I need the idler wheel of an angle sensor. It holds a magnet, 4 mm across and 1 mm thick, facing a chip, and is driven by a 21-tooth pinion, module 0.4, 20°, on an axis 9 mm away. The wheel must make 7 turns to the pinion's 8.

Call the magnet's outer face z 0. The wheel runs on a fixed pin of 2.4 mm. The pin's head, 3.2 mm across, lies between z 1.35 and 1.85, and its other end meets a shoulder at z 5.45. Between head and shoulder the wheel should float by about 0.15 mm either way. The recess round it is 11 mm wide up to z 3.1, then 6 mm.

It turns at up to 2,835 rpm, dry, at up to 80 °C, and carries no load. Allow for 2,000 a year.

Seven turns to eight from 21 teeth needs 24, which also fits the 9 mm centre distance. The wheel only follows, so it is moulded in PA6, which runs dry on a metal pin.

The difficulty is fitting magnet and bearing on one short axis. The bore steps inwards from the magnet's side. A 4.1 mm pocket, 1 mm deep, takes the magnet. A 3.6 mm room down to z 2 hides the pin's head, and a 2.6 mm bore then runs through. The head holds the wheel on, and the magnet, bonded in last, covers it with at least 0.2 mm to spare.

The teeth are 2.7 mm wide. A 5.2 mm hub goes on to z 5.3 and stretches the bearing to 3.3 mm, so the wheel tilts less on its 0.2 mm of play. Float is 0.15 mm either way. A 0.3 mm fillet joins hub and gear.

The part in FreeCAD (millimetres):

```python
"""Encoder wheel."""

import math
import FreeCAD as App
import Part
from FreeCAD import Vector

pressure_angle = 20
encoder_module = 0.4
wheel_teeth = 24
encoder_thinning = 0.06
wheel_w = 2.7
wheel_h = 5.3
wheel_hub_d = 5.2
axle_d = 2.6
head_room_d, head_room_h = 3.6, 1
wheel_magnet = (4, 1)
pocket_play = 0.1
wheel_fillet = 0.3


def polar(r, angle):
    return Vector(r * math.cos(math.radians(angle)), r * math.sin(math.radians(angle)), 0)


def spaced(count, first=0):
    return [first + 360 * k / count for k in range(count)]


def circles(shape, d):
    return [e for e in shape.Edges if isinstance(e.Curve, Part.Circle) and abs(2 * e.Curve.Radius - d) < 1e-6]


def gear_outline(m, teeth, shift, thin):
    """Involute teeth, the first centred on +X."""
    alpha = math.radians(pressure_angle)
    base_r = m * teeth / 2 * math.cos(alpha)
    root_r = m * (teeth - 2.5 + 2 * shift) / 2
    tip_r = m * (teeth + 2 + 2 * shift) / 2
    foot_r = max(base_r, root_r)
    involute = lambda a: math.tan(a) - a
    half = lambda r: math.degrees(
        (math.pi / 2 + 2 * shift * math.tan(alpha) - thin / m) / teeth
        + involute(alpha)
        - involute(math.acos(min(1, base_r / r)))
    )
    flank = [(r, half(r)) for r in (foot_r + (tip_r - foot_r) * part for part in (0, 0.1, 0.35, 0.65, 1))]
    foot, tip, step = flank[0][1], flank[-1][1], 360 / teeth
    edges = []
    for a in spaced(teeth):
        for side in (-1, 1):
            curve = Part.BSplineCurve()
            curve.interpolate([polar(r, a + side * h) for r, h in flank])
            edges.append(curve.toShape())
            if foot_r > root_r:
                edges.append(Part.LineSegment(polar(root_r, a + side * foot), polar(foot_r, a + side * foot)).toShape())
        edges.append(Part.Arc(polar(tip_r, a - tip), polar(tip_r, a), polar(tip_r, a + tip)).toShape())
        edges.append(Part.Arc(polar(root_r, a + foot), polar(root_r, a + step / 2), polar(root_r, a + step - foot)).toShape())
    return Part.Face(Part.Wire(Part.sortEdges(edges)[0]))


wheel = gear_outline(encoder_module, wheel_teeth, 0, encoder_thinning).extrude(Vector(0, 0, wheel_w))
wheel = wheel.fuse(Part.makeCylinder(wheel_hub_d / 2, wheel_h)).removeSplitter()
hub_foot = min(circles(wheel, wheel_hub_d), key=lambda e: e.Curve.Center.z)
wheel = wheel.makeFillet(wheel_fillet, [hub_foot])
wheel = wheel.cut(Part.makeCylinder((wheel_magnet[0] + pocket_play) / 2, wheel_magnet[1]))
wheel = wheel.cut(Part.makeCylinder(head_room_d / 2, wheel_magnet[1] + head_room_h))
wheel = wheel.cut(Part.makeCylinder(axle_d / 2, wheel_h))

result = wheel.removeSplitter()
Part.show(result)
```
